The wheels of a light toy car are hard plastic and need grip on smooth floors. Each wheel has five equal fields round its rim, and one pad fills each field.
- Rim: 42 mm across and 17.5 mm wide.
- Fields: divided by ribs 1.2 mm wide, 72° apart, whose crests lie 22.3 mm from the axle. Each rib runs straight from one edge, 1.6 mm to one side of its centre line. It crosses over within the middle 2.4 mm, and runs on 1.6 mm to the other side.
- The finished wheel is 45 mm across.
- Driving force: up to 0.45 N per wheel.
- Fitted by a child, without liquid glue or knife.
- One million a year.

A million pads a year, fitted by children, calls for something that peels and sticks. Adhesive foam cut on a steel-rule die does that, and the die cuts the zigzag ends as easily as straight ones.

The foam is 1.5 mm thick, which brings the 42 mm rim to 45 mm. It stands 0.2 mm above the ribs, so the foam meets the floor first.

The pad takes the full 17.5 mm width and 24.4 mm round the rim. Neighbouring pads are 2 mm apart, which leaves 0.4 mm on each side of a rib. A steel-rule die holds foam to about ±0.4 mm. With pads only 1.3 mm apart, and 0.05 mm on each side of a rib, a pad could come out 0.3 mm longer than its field, and the child has no knife to trim it. With 2 mm, the longest pad is 24.8 mm in a field of 25.2 mm, and the ribs still guide it into place. Both ends have the same zigzag, so one shape fits all fields.

The part in CadQuery (millimetres):

```python
"""Tread pad."""

from math import hypot
import cadquery as cq

WHEEL_R = 22.5
WHEEL_W = 17.5
TREAD_T = 1.5
SPOKES = 5
RIM_R = WHEEL_R - TREAD_T
ZIG = 1.6
ZIG_RUN = 1.2
TREAD_GAP = 2  # between pads: the 1.2 mm rib, and 0.4 mm on each side for the die's tolerance


def leaning(section, x0, x1):
    """A prism along x with the section (y, z)."""
    return cq.Workplane("YZ").workplane(offset=x0).polyline(section).close().extrude(x1 - x0)


def zigzag(shift):
    """One flank of a zigzag rib, as (round the rim, across the tread)."""
    lean, edge = shift * (hypot(ZIG, ZIG_RUN) - ZIG_RUN) / ZIG, WHEEL_W / 2
    return [(ZIG + shift, -edge), (ZIG + shift, -ZIG_RUN + lean), (-ZIG + shift, ZIG_RUN + lean), (-ZIG + shift, edge)]


tread = (
    cq.Workplane("XY", origin=(0, 0, -WHEEL_W / 2))
    .circle(WHEEL_R)
    .circle(RIM_R)
    .extrude(WHEEL_W)
    .rotate((0, 0, 0), (0, 0, 1), 180)
)
for angle, side in ((0, 1), (360 / SPOKES, -1)):
    flank = zigzag(side * TREAD_GAP / 2)
    wedge = leaning(flank + [(side * 40, WHEEL_W / 2), (side * 40, -WHEEL_W / 2)], -WHEEL_R, WHEEL_R + 1)
    tread = tread.intersect(wedge.rotate((0, 0, 0), (0, 0, 1), angle))

result = tread
```
